Handles, bow eye and thrusters of a survey boat are screwed on from outside with M5 screws that reach up to 8 mm into their threads, and no water may follow them in. The thread sits in an 8 mm aluminium backing plate bonded to a skin of 2 mm on the floats and 3 mm on the hull, must also hold plate and skin in line while they are bonded, and carries up to 600 N of pull in salt water; 1,800 a year.

A through nut would leak along its thread, so this one is blind: the M5 is tapped 9.4 mm deep in a 10.7 mm hole, and 2.3 mm of solid steel closes the end.

It is turned from 316 bar, drilled, tapped and parted off in one run, then passivated. The 9 mm collar is 10 mm long, which is plate plus the thinner skin: flush in the floats, 1 mm below the surface in the hull, and never proud under a fitting. A 14 mm head, 3 mm thick, bears behind the plate, so the pull doesn't rest on adhesive.

Only tightening does. Glue on the collar and under the head resists about 1.5 N m for each MPa, so 3 N m puts 2 MPa on it. That let me leave out flats, which would need milling. A 0.5 mm chamfer leads the collar in.

The part in CadQuery (millimetres):

```python
"""Plate nut."""

import cadquery as cq

PITCH = 0.8
FLOAT_WALL = 2
PLATE_THICK = 8

# A stainless nut that is bonded in from behind: its thread's size and depth, and the diameter and length of its collar and of its head.
size = 5
thread = 9.4
collar_d = 9
collar = PLATE_THICK + FLOAT_WALL  # its collar locates the backing plate in the skin's hole
head_d = 14
head = 3

core = size - PITCH
depth = round(thread + 1.6 * PITCH, 1)

# The head bears at z = 0
nut = (
    cq.Workplane("XY")
    .circle(head_d / 2)
    .extrude(-head)
    .faces(">Z")
    .workplane()
    .circle(collar_d / 2)
    .extrude(collar)
    .faces(">Z")
    .edges()
    .chamfer(0.5)
)

# Tapped blind hole from the collar's end
result = (
    nut.faces(">Z")
    .workplane()
    .hole(core, depth)
    .faces(">Z")
    .workplane()
    .hole(size, thread)
)
```
